Background: two belt idlers sit between a pair of acrylic plates at the back of a plotter's arm. Each idler is two flanged ball bearings, 4 x 13 x 5, back to back on an M4 screw.

- The gap between the plates is 20.6 mm, and the belt must run in its middle. One identical spacer goes above each bearing pair and one below.
- It may press only on the bearing's inner ring, 6.7 mm outside. The shield around that lies 0.3 mm back, out to 10.7 mm.
- The screw stays tight for years, but the acrylic should see no more than 10 MPa.
- Yearly quantity: 1,600.

The length follows from the stack: (20.6 − 2 × 5) / 2 = 5.3 mm. What remains open is the material and the outside diameter.

The screw's clamping force runs through this ring for good, and a plastic one would creep under it. Aluminium bar holds its length and turns quickly.

The diameter is a compromise between plate and bearing. The acrylic wants a broad face, the bearing a narrow one. At 8 mm the ring covers the inner race and overhangs only the recessed shield, so nothing rubs. With 0.3 mm chamfers outside and 4.5 mm holes in the plates, about 27 mm² of the ring bears on the acrylic, which allows some 270 N of clamping there at 10 MPa.

The part in CadQuery (millimetres):

```python
"""Tail spacer."""

import cadquery as cq

CELL = 20  # grid, and the side of the arm
LEAD_IN = 0.3
IDLER_BEARING = (4, 13, 5)  # F624ZZ, two to an idler
SLEEVE_D = 8  # round spacers of the idlers
SLEEVE_BORE = 4.2
TAIL_PLAY = 0.6  # of the tail's fork on the arm: 0.2 is left with the narrowest bearings on the highest profile
TAIL_SPACER_L = (CELL + TAIL_PLAY) / 2 - IDLER_BEARING[2]
length = TAIL_SPACER_L

spacer = (
    cq.Workplane("XY")
    .circle(SLEEVE_D / 2)
    .extrude(length)
    .edges("%CIRCLE")
    .chamfer(LEAD_IN)
    .faces(">Z")
    .workplane()
    .hole(SLEEVE_BORE)
)

result = spacer
```
